Two of these, back to back, form the piston of a slit air cylinder with a 20 mm bore. Distances are from the piston's middle, on the bore axis.
- The outer face is at 53.5 mm and meets a bumper. Trapped air presses on it with up to 1.9 MPa.
- A yoke joins the halves. Each of its ends, at 38 mm, has a socket 12 mm across and 8.5 mm deep; inward, its cheeks stand 6.4 mm apart. A 4 mm cross pin sits at 15 mm.
- A magnet, 8 x 12 mm, lies in the middle and must stay unloaded.
- A steel band passes above, underside 5.85 mm up as far as 14 mm, and seated, 9.55 mm up, from 38.3 mm on.
- It carries a U-cup (14 mm root, 3.2 mm long), a floating check ring (10.8 mm over its ribs, 3 mm long) and a split wear ring (17 mm bore, 5.7 mm wide).
- A fixed pipe, 6.2 mm thick, enters by 20 mm.

6,000 a year.

Thrust should go straight into the yoke. A shoulder at 38 mm bears on the yoke's end: 1.9 MPa x 314 mm² is 600 N on roughly 100 mm², or 6 MPa, which acetal carries. An 11.9 mm hub centres the half in the socket. The pin's hole is a slot, 0.3 mm longer than wide, so the pin only retains.

The part is moulded with a 6 mm tongue between the cheeks, cored to a 2 mm web round the pin's boss. The tongue starts 6.15 mm from the middle, which leaves the magnet free. Its top follows the band's path 0.4 mm below it.

The U-cup's groove starts at 47.5 mm, 9 mm past the point where the band is seated again. The cup for the pipe is 6.6 mm across, close enough to back the check ring, and 21.5 mm deep, which leaves 1.5 mm at the pipe's end.

Both seal grooves are turned after moulding, so they run true and carry no parting line.

The part in OpenSCAD (millimetres):

```openscad
// Piston half.

$fn = 96;
eps = 0.01;

BORE = 20;
STROKE = 110;
STROKE_SPARE = 0.5;  // at each end: the stroke may be up to 2 over, and never short
MOULD_R = 0.5;  // corners of mouldings
BARREL_L = 231;
SEAT_Z = 9.7;
BAND_T = 0.15;
BAND_L = 256;
INNER_Z = SEAT_Z - BAND_T;
INNER_BOW = [INNER_Z, -3.7, 14, 40, 15];  // z, rise, flat, radius, angle
SPIGOT_L = 5;
BUMPER_T = 1.5;
CUSHION_GROOVE_D = 11;
CUSHION_GROOVE_X = [48.5, 52];
CUSHION_MOUTH = 8.4;
PISTON_NOSE = BARREL_L / 2 - SPIGOT_L - BUMPER_T - STROKE / 2 - STROKE_SPARE;
PISTON_D = 19;
NOSE_D = 18.4;
HEAD_X = 38;
SEAL_ROOT = 14;
SEAL_X = [47.5, 51.5];
WEAR_ROOT = 17;
WEAR_X = [40, 46];
WEAR_LAND = 1.2;
HUB_D = 12;
HUB_PLAY = 0.12;
CUP_D = 6.6;
CUP_END = 32;
WALL = 2;
TONGUE_T = 6;
TONGUE_BOTTOM = -6.5;
WEB_T = 2;
TONGUE_RIM = 1.5;
RAMP_GAP = 0.4;
VENT = [1.6, 0.6];
DOWEL_D = 4;
DOWEL_X = 15;
DOWEL_PLAY = 0.1;
DOWEL_FLOAT = 0.3;
LEAD = 0.5;
MAGNET_L = 12;
MAGNET_PLAY = 0.3;
TONGUE_X = (MAGNET_L + MAGNET_PLAY) / 2;

r = PISTON_D / 2;
hub = (HUB_D - HUB_PLAY) / 2;
lean = 0.2;

// Length of the straight between a bow's two arcs.
function bow_slope(bow) =
    (abs(bow[1]) - 2 * bow[3] * (1 - cos(bow[4]))) / sin(bow[4]);

// Line that runs lift above the underside of a band bowed inwards, from the middle out.
function band_line(bow, lift) =
    let (
        radius = bow[3], angle = bow[4], steps = 16,
        crown = radius - lift,
        foot = radius + lift,
        a = [bow[2], bow[0] + bow[1] + lift],
        d = [a.x + 2 * radius * sin(angle) + bow_slope(bow) * cos(angle), bow[0] + lift]
    )
    concat(
        [[0, a.y]],
        [for (i = [0:steps]) let (t = angle * i / steps) a + crown * [sin(t), 1 - cos(t)]],
        [for (i = [steps:-1:0]) let (t = angle * i / steps) d - foot * [sin(t), 1 - cos(t)]],
        [[BAND_L, d.y]]
    );

// Points of an arc that rounds the corner p between a and b.
function rounded(a, p, b, radius, steps = 12) =
    let (
        u = (a - p) / norm(a - p),
        v = (b - p) / norm(b - p),
        corner = acos(u * v),
        centre = p + (u + v) / norm(u + v) * radius / sin(corner / 2),
        from = p + u * radius / tan(corner / 2) - centre,
        to = p + v * radius / tan(corner / 2) - centre,
        turn = 180 - corner
    )
    [for (i = [0:steps])
        centre + (from * sin(turn * (1 - i / steps)) + to * sin(turn * i / steps)) / sin(turn)];

// Extrudes a side view, evenly about y = 0.
module from_side(width) {
    rotate([90, 0, 0]) linear_extrude(width, center = true) children();
}

// Revolves a profile of [x, radius] points about the x axis.
module turned(points) {
    rotate([0, 90, 0]) rotate_extrude() polygon([for (p = points) [p.y, p.x]]);
}

// The room that the piston leaves for the inner band.
module band_way() {
    from_side(2 * BORE)
        polygon(concat(band_line(INNER_BOW, -RAMP_GAP), [[BAND_L, BORE], [0, BORE]]));
}

// Side view of the tongue's hollows, round the pin's boss.
module hollows() {
    left = TONGUE_X + TONGUE_RIM;
    right = CUP_END - WALL;
    bottom = TONGUE_BOTTOM + TONGUE_RIM;
    boss = DOWEL_D + DOWEL_FLOAT + 2 * TONGUE_RIM;
    difference() {
        intersection() {
            polygon(concat(band_line(INNER_BOW, -RAMP_GAP - TONGUE_RIM), [[BAND_L, -BORE], [0, -BORE]]));
            union() {
                hull() {
                    for (x = [left + MOULD_R, right - MOULD_R])
                        translate([x, bottom + MOULD_R]) circle(MOULD_R);
                    translate([left, 0]) square([right - left, 1]);
                }
                translate([left, 0]) square([HEAD_X + WALL - left, BORE]);
            }
        }
        translate([DOWEL_X, 0]) {
            circle(boss / 2);
            translate([-boss / 2, 0]) square([boss, BORE]);
        }
    }
}

module tongue() {
    difference() {
        translate([TONGUE_X, -TONGUE_T / 2, TONGUE_BOTTOM])
            cube([HEAD_X + WALL / 2 - TONGUE_X, TONGUE_T, BORE]);
        for (side = [1, -1])  // it is cored from both sides, round the pin's boss
            translate([0, side * (WEB_T + TONGUE_T) / 2, 0])
                from_side(TONGUE_T) hollows();
        from_side(2 * TONGUE_T)  // long enough that the pin takes no thrust
            hull()
                for (side = [1, -1])
                    translate([DOWEL_X + side * DOWEL_FLOAT / 2, 0])
                        circle((DOWEL_D + DOWEL_PLAY) / 2);
    }
}

// Hub, head and nose. The hub is centred in the yoke's socket, and the head's shoulder pushes on the yoke's end.
module head() {
    land = [WEAR_X[0] + WEAR_LAND, WEAR_X[1] - WEAR_LAND];
    chamfer_end = [CUP_END - WALL + LEAD, hub];
    shoulder = [HEAD_X, hub];
    groove = [[land[0] + lean, hub], [land[1] - lean, hub]];
    turned(concat(
        [[CUP_END - WALL, 0], [CUP_END - WALL, hub - LEAD], chamfer_end],
        rounded(chamfer_end, shoulder, [HEAD_X, r], 0.8 * LEAD),
        [[HEAD_X, r], [WEAR_X[0] - 0.1, r], [WEAR_X[0], WEAR_ROOT / 2], [land[0], WEAR_ROOT / 2]],
        rounded([land[0], WEAR_ROOT / 2], groove[0], groove[1], 0.8 * LEAD),
        rounded(groove[0], groove[1], [land[1], WEAR_ROOT / 2], 0.8 * LEAD),
        [[land[1], WEAR_ROOT / 2], [WEAR_X[1], WEAR_ROOT / 2], [WEAR_X[1] + 0.1, r]],
        // nose with the piston seal's groove
        [
            [SEAL_X[0], r], [SEAL_X[0], SEAL_ROOT / 2],
            [SEAL_X[1], SEAL_ROOT / 2], [SEAL_X[1], NOSE_D / 2], [PISTON_NOSE - 0.5, NOSE_D / 2],
            [PISTON_NOSE, NOSE_D / 2 - 0.5], [PISTON_NOSE, 0]
        ]
    ));
}

// Cup, close round the cushion pipe so that it backs the cushion seal; that seal's groove.
module cup() {
    mouth = CUSHION_MOUTH / 2;
    turned([
        [CUP_END, 0], [CUP_END, CUP_D / 2], [CUSHION_GROOVE_X[0], CUP_D / 2],
        [CUSHION_GROOVE_X[0], CUSHION_GROOVE_D / 2], [CUSHION_GROOVE_X[1], CUSHION_GROOVE_D / 2],
        [CUSHION_GROOVE_X[1], mouth], [PISTON_NOSE - 0.4, mouth],
        [PISTON_NOSE + eps, mouth + 0.4 + eps], [PISTON_NOSE + eps, 0]
    ]);
}

difference() {
    union() {
        tongue();
        translate([WEAR_X[0] - 0.5, -WALL / 2, hub - 1])  // key of the wear ring
            cube([WEAR_X[1] - WEAR_X[0] + 1, WALL, r - hub + 0.8]);
        head();
    }
    cup();
    band_way();
    translate([PISTON_NOSE, 0, 0])  // lets the air past the bumper at the restart
        cube([2 * VENT[1], BORE, VENT[0]], center = true);
}
```
